Two upright side plates carry a light shaft that swings to and fro between them. A spacer near that shaft must hold the plates apart and square.

- The inner faces of the plates are 386 mm apart. Each has a countersunk hole for an M5 screw of 12 mm on the spacer's axis, and is 4 mm thick.
- The swinging shaft's bearings have only 0.8 mm of end room, so the plates must not close in on them.
- The shaft's axis lies 20 mm in front of the spacer's and 39 mm above it. Its hubs sweep a radius of 25 mm.
- A fixed plate stands 18.5 mm behind the spacer's axis.
- An air cylinder pulls and pushes with up to 173 N about 20 mm outside one plate and tends to rock it.
- Damp air. 120 a year.

A round bar between the plates is enough: drawn 6061 aluminium, 25 mm in diameter, cut and faced to 386 mm. Its length is what keeps the bearings free, so both ends are faced on the lathe.

The diameter serves the ends more than the span. A screw pulls each plate against a face 24 mm wide inside its chamfer, and that broad seat resists the rocking from the cylinder. There is room for it. The axes are 43.8 mm apart, so the bar's surface stays 6 mm clear of the swinging hubs, and 6 mm clear of the plate behind.

Each end has an M5 thread 12 mm deep. A 12 mm screw passes 4 mm of plate and holds in about 8 mm of aluminium. The bar weighs 0.5 kg and is anodised.

The model, in CadQuery:

```python
"""Tie shaft. Its axis is z here, and lies level across the machine; the origin is at the middle of its length."""

import cadquery as cq

PLATE_X = 193
TIE_D = 25
EDGE = 0.5
THREAD, THREAD_DEPTH = 5, 12
PITCH = 0.8
TAP_DRILL = 4.2
POINT = 0.3  # length of a drill's point, in diameters


def tapped(end, size, depth):
    """A thread of that depth, drilled two pitches deeper, going down from z = end."""
    bottom = end - depth - 2 * PITCH
    return (
        cq.Workplane("XZ")
        .polyline([
            (0, end),
            (size / 2, end),
            (size / 2, end - depth),
            (TAP_DRILL / 2, end - depth),
            (TAP_DRILL / 2, bottom),
            (0, bottom - POINT * TAP_DRILL),
        ])
        .close()
        .revolve(360, (0, 0), (0, 1))
    )


TIE_THREAD = tapped(PLATE_X, THREAD, THREAD_DEPTH)

shaft = (
    cq.Workplane("XY")
    .circle(TIE_D / 2)
    .extrude(PLATE_X, both=True)
    .faces("<Z or >Z")
    .edges()
    .chamfer(EDGE)
    .cut(TIE_THREAD)
    .cut(TIE_THREAD.mirror("XY"))
)

result = shaft
```
